The computer in a test rover gets its power through a push-on header plug with no latch. Vibration or a tugged lead could work it loose, so something must block its way out. Sizes are from the middle of the header, y along it.

- Plug: 5.1 mm wide, 50.8 mm long, its back 16.5 mm above the computer's board. The pins are 6 mm long.
- Two standoffs at y = ±29 mm end 17 mm above the board, with M2.5 threads.
- Wires leave the plug's back in one row at x = -1.3 mm, from y = -24.1 to -14 mm, and need a free way out towards -x.
- Pull on the plug: 20 N.
- It must come off with a hex key for service.
- Five a year.

The standoffs end 0.5 mm above the plug's back, so a flat strip across them does the job: the plug can move 0.5 mm on pins that are 6 mm long.

The strip is 2 mm 5052-H32, laser cut and tumbled so that no edge chafes the wires. It is 10 mm wide and 68 mm long with round ends, and has 2.9 mm holes for the M2.5 screws.

A notch 12 mm long lets the wires out, about 1 mm past the row at each end. It is open at the -x edge, so the strip can be fitted with the plug already wired. It reaches to x = 1.2 mm and leaves 3.8 mm of metal, still over the plug.

That bridge is the weak section. With 20 N at the middle, the moment at the notch's inner end is 10 x 16 = 160 N mm; over 2.5 mm³ that is 64 MPa, a third of the yield.

The model, in FreeCAD:

```python
"""Plug keeper. Lies behind the header plug, which can then leave its 6 long pins by 0.5 only. The origin is over the header's middle."""

import math
import FreeCAD as App
import Part
from FreeCAD import Vector

CLEAR = {2.5: 2.9, 3: 3.4}
STRAP_T = 2
COMPUTER_HOLES = [(x, y) for x in (-24.5, 24.5) for y in (-39, 19)]  # 58 x 49
HEADER_AT = (-24.5, -10)
HEADER_PITCH = 2.54
KEEPER_W = 10
KEEPER_NOTCH = (5, 12)
HEADER_LEAD = (-HEADER_PITCH / 2, -7.5 * HEADER_PITCH)
KEEPER_HOLES = [hole for hole in COMPUTER_HOLES if hole[0] == HEADER_AT[0]]

span = math.dist(*KEEPER_HOLES)
r = KEEPER_W / 2
h = span / 2
outline = Part.Wire([
    Part.LineSegment(Vector(r, -h, 0), Vector(r, h, 0)).toShape(),
    Part.Arc(Vector(r, h, 0), Vector(0, h + r, 0), Vector(-r, h, 0)).toShape(),
    Part.LineSegment(Vector(-r, h, 0), Vector(-r, -h, 0)).toShape(),
    Part.Arc(Vector(-r, -h, 0), Vector(0, -h - r, 0), Vector(r, -h, 0)).toShape(),
])
keeper = Part.Face(outline).extrude(Vector(0, 0, STRAP_T))

notch = Part.makeBox(
    2 * KEEPER_NOTCH[0], KEEPER_NOTCH[1], STRAP_T,
    Vector(HEADER_LEAD[0] - 1.5 * KEEPER_NOTCH[0], HEADER_LEAD[1] - KEEPER_NOTCH[1] / 2, 0),
)
notch = notch.makeFillet(2, [e for e in notch.Edges if e.BoundBox.ZLength > STRAP_T / 2])
holes = [Part.makeCylinder(CLEAR[2.5] / 2, STRAP_T + 2, Vector(0, y, -1)) for y in (-h, h)]
keeper = keeper.cut([notch] + holes)

result = keeper
Part.show(result)
```
